The frame of a prosthetic hand; 100 a year. Origin on the wrist axis, x to the fingers, y to the thumb, z to the back.
- Wrist plate at x 6: three M3 screws on radius 14 at 55, 130, 210° from y; 2 mm dowel at y −13, z 2.
- Knuckle pivots (96,26,6), (99,5,9), (96,−16,6), (90,−36,−1), fanned 2, −1.5, −5, −9.5°. Each knuckle block is 11 wide, seats 4 above and 6 behind its pivot, M3 screw 14.5 behind.
- Behind each, a drive 13.4 wide reaches 66.4 back and 4 above the pivot; M2 screw 58.5 behind, 4.7 toward the little finger. Its wires go up.
- Thumb shaft: 4 mm, y 15, z −12, ending at x 27. The thumb's bracket turns on it between x 6.2 and 22.3; its tail reaches 18.5 from the shaft's axis and swings from straight up 68° toward the little finger.
- Board underside z 15.8: M2 at (50,15.3), (50,−13).
- Back cover: M2 at (80,15.4,15), (75,−23.6,12).
- Palm shell, z 3: M2 at (58,15.3), (54,−21.3).

Bending at the wrist: 9 N m.

All these seats must agree with each other, so I mill one piece from a block of 6061-T6 and anodise it.

The main shape is a deck over four lanes, one for each drive. It steps with the arch of the knuckles: its top lies at z 12, 15, 12 and 5 from index to little finger. Over each lane 2 mm remain, and the metal left between the lanes makes ribs. A lane is 13.6 mm wide, 0.1 mm clear of the drive at each side.

In front, a bulkhead starts 6 mm behind the pivots, where the knuckle blocks bear. Notches of 11.06 mm hold the blocks square, so one screw each is enough.

An 8 mm wide window in every lane lets the motor's wires up to the board. The board stands on two 5 mm studs.

At the rear, an L-shaped foot meets the wrist plate. A lug 4.5 mm thick grips the far end of the thumb's shaft, whose near end sits in the plate.

The part in CadQuery (millimetres):

```python
"""Chassis."""

import math
import cadquery as cq

PIN_D = 2
PITCH = {2: 0.4, 3: 0.5, 4: 0.7, 8: 1.25}
FINGERS = {"index": ((96, 26, 6), 2, 48), "middle": ((99, 5, 9), -1.5, 55), "ring": ((96, -16, 6), -5, 55), "little": ((90, -36, -1), -9.5, 44)}
KNUCKLE_W = 11
SHOULDER_X = -6
TANG_SCREW_X = -14.5
LANE_TOP, LANE_BOTTOM = 4, -7.5
DRIVE_AT = (-56.5, 0, -14)
PLATE_T = 4
PLATE_SCREW_Y = -4.7
SWING_AT, SWING_SHAFT_D = (0, 15, -12), 4
KNUCKLE_ARCH = [(38, 2), (34.5, 16), (22, 21.5), (4, 23.5), (-19, 21), (-39.5, 13), (-47, -4), (-42, -21), (-23, -21), (0, -16), (21, -16.5), (34.5, -12)]
COVER_SCREWS = [(80, 15.4, 15), (75, -23.6, 12)]
SHELL_POSTS = [(58, 15.3), (54, -21.3)]
FOOT_X, DECK_T, RIB_Z, LANE_W = 6, 2, 3, 13.6
BULKHEAD, CHEEK, CHEEK_Z = 9.5, 13, 8  # behind the knuckle pivots; the cheek beside the index finger steps up into the cover
LUG_X = (22.5, 27)
FOOT_SCREWS = [(14 * math.cos(math.radians(a)), 14 * math.sin(math.radians(a))) for a in (55, 130, 210)]
FOOT_DOWEL = (-13, 2)
BOARD_Z = 15.8
HAND_BOARD_HOLES, BOARD_THREAD = [(50, 15.3), (50, -13)], 7  # the hole over the ring finger's lane is tapped through
X = cq.Vector(1, 0, 0)
Z = cq.Vector(0, 0, 1)


def point(frame, x=0, y=0, z=0):
    return (frame * cq.Location((x, y, z))).toTuple()[0]


def rod(start, along, d, length):
    return cq.Workplane(cq.Plane(start, normal=along)).circle(d / 2).extrude(length)


def block(xs, ys, zs):
    return cq.Workplane("XY", origin=(xs[0], ys[0], zs[0])).box(xs[1] - xs[0], ys[1] - ys[0], zs[1] - zs[0], centered=False)


def tapped(start, along, d, depth):
    """A blind thread, drilled two pitches deeper."""
    return rod(start, along, d, depth).union(rod(start, along, d - PITCH[d], depth + 2 * PITCH[d]))


def blind_seat(start, along, d, depth):
    """A reamed blind hole, drilled a little deeper."""
    return rod(start, along, d, depth).union(rod(start, along, d - 0.2, depth + 0.6))


def countersink(start, along, d):
    return cq.Workplane(obj=cq.Solid.makeCone(d / 2, 0, d / 2, cq.Vector(start), along))


def plan_prism(corners, z0, z1):
    """A prism through corners (u, v) or (u, v, radius)."""
    spots, ends = [cq.Vector(c[0], c[1], 0) for c in corners], []
    for k, corner in enumerate(corners):
        here = spots[k]
        if len(corner) < 3:
            ends.append((here, None, here))
            continue
        back, on = (spots[k - 1] - here).normalized(), (spots[(k + 1) % len(spots)] - here).normalized()
        half = math.acos(back.dot(on)) / 2
        reach = corner[2] / math.tan(half)
        middle = here + (back + on).normalized() * (corner[2] * (1 / math.sin(half) - 1))
        ends.append((here + back * reach, middle, here + on * reach))
    start = ends[-1][2]
    profile = cq.Workplane("XY", origin=(0, 0, z0)).moveTo(start.x, start.y)
    for first, middle, last in ends:
        profile = profile.lineTo(first.x, first.y)
        if middle is not None:
            profile = profile.threePointArc((middle.x, middle.y), (last.x, last.y))
    return profile.close().extrude(z1 - z0)


LANES = [cq.Location(at, (0, 0, 1), fan) for at, fan, _ in FINGERS.values()]


def behind_knuckles(distance, z0=-40, z1=40, back=-5):
    """All that lies more than this distance behind the four knuckle pivots."""
    edge = [(*point(lane, -distance, y)[:2], 2) for lane in LANES for y in (9, -9)][1:-1]
    first, last = point(LANES[0], -distance, 25)[:2], point(LANES[-1], -distance, -25)[:2]
    return plan_prism([(back, first[1]), first, *edge, last, (back, last[1])], z0, z1)


def top(k):
    return point(LANES[k])[2] + LANE_TOP + DECK_T


# bulkhead, with a thicker cheek at each side
chassis = (
    cq.Workplane("YZ", origin=(70, 0, 0))
    .spline(KNUCKLE_ARCH, periodic=True, parameters=list(range(len(KNUCKLE_ARCH) + 1)), makeWire=True)
    .extrude(26)
    .cut(behind_knuckles(BULKHEAD, z0=RIB_Z).cut(block((70, 100), (30, 60), (0, CHEEK_Z))))
    .cut(behind_knuckles(CHEEK))
)

# deck, stepped with the arch of the knuckles
chassis = (
    chassis
    .union(plan_prism([(LUG_X[0], -16), (24, -29, 3), (30, -34.4, 3), (76, -42), (96, -45), (96, -16)], RIB_Z, top(3)))
    .union(plan_prism([(LUG_X[0], -16), (30, -18.6), (70, -26.4), (96, -30), (96, 32), (76, 32), (38, 29.5, 3), (LUG_X[0], 21, 1)], RIB_Z, top(0)))
    .union(plan_prism([(27, -2.5, 1), (96, -8), (96, 18.4), (76, 18.4), (27, 15.5, 1)], RIB_Z, top(1)))
    .intersect(behind_knuckles(-SHOULDER_X))
)

# foot on the wrist plate, and the lug for the thumb's shaft
chassis = (
    chassis
    .union(plan_prism([(FOOT_X, -16), (27, -16, 1), (27, -9, 1), (FOOT_X, -9)], -11, top(0)))
    .union(plan_prism([(FOOT_X, -13), (14, -13, 1), (14, 12, 1), (FOOT_X, 12)], 7.5, top(1)))
    .union(plan_prism([(LUG_X[0], 10, 1), (LUG_X[1], 10, 1), (LUG_X[1], 20, 1), (LUG_X[0], 20, 1)], -16.5, top(0)))
)
for x, y in HAND_BOARD_HOLES:
    chassis = chassis.union(rod((x, y, top(0)), Z, 5, BOARD_Z - top(0)))

for lane in LANES:
    plate_screw = (DRIVE_AT[0] - PLATE_T / 2, PLATE_SCREW_Y, LANE_TOP + DECK_T)
    for tool in (
        plan_prism([(-67.5, -LANE_W / 2, 3.3), (-CHEEK, -LANE_W / 2, 2.2), (-CHEEK, LANE_W / 2, 2.2), (-67.5, LANE_W / 2, 3.3)], -9, LANE_TOP),
        block((-16, 0), (-KNUCKLE_W / 2 - 0.03, KNUCKLE_W / 2 + 0.03), (-30, LANE_TOP)),
        block((-24, 8), (-14, 12) if lane is LANES[-1] else (-11, 13 if lane is LANES[0] else 11), (-40, LANE_BOTTOM)),
        plan_prism([(-40, -4, 3.3), (-19.5, -4, 3.3), (-19.5, 4, 3.3), (-40, 4, 3.3)], 0, 20),  # window for the motor's wires
        rod(plate_screw, -Z, 2.4, DECK_T + 0.2),
        countersink(plate_screw, -Z, 4.5),
        rod(plate_screw, Z, 5, 10),
        rod((TANG_SCREW_X, 0, LANE_TOP), Z, 3.4, DECK_T),
    ):
        chassis = chassis.cut(tool.val().moved(lane))

for x, y in HAND_BOARD_HOLES:
    chassis = chassis.cut(tapped((x, y, BOARD_Z), -Z, 2, BOARD_THREAD))
for at in COVER_SCREWS:
    chassis = chassis.cut(tapped(at, -Z, 2, 4.8))
for x, y in SHELL_POSTS:
    chassis = chassis.cut(tapped((x, y, RIB_Z), Z, 2, 4.8))
for y, z in FOOT_SCREWS:
    chassis = chassis.cut(tapped((FOOT_X, y, z), X, 3, 5.6))
chassis = chassis.cut(blind_seat((FOOT_X, *FOOT_DOWEL), X, PIN_D, 3.4))
chassis = chassis.cut(rod((LUG_X[0], *SWING_AT[1:]), X, SWING_SHAFT_D, 5))

result = chassis
```
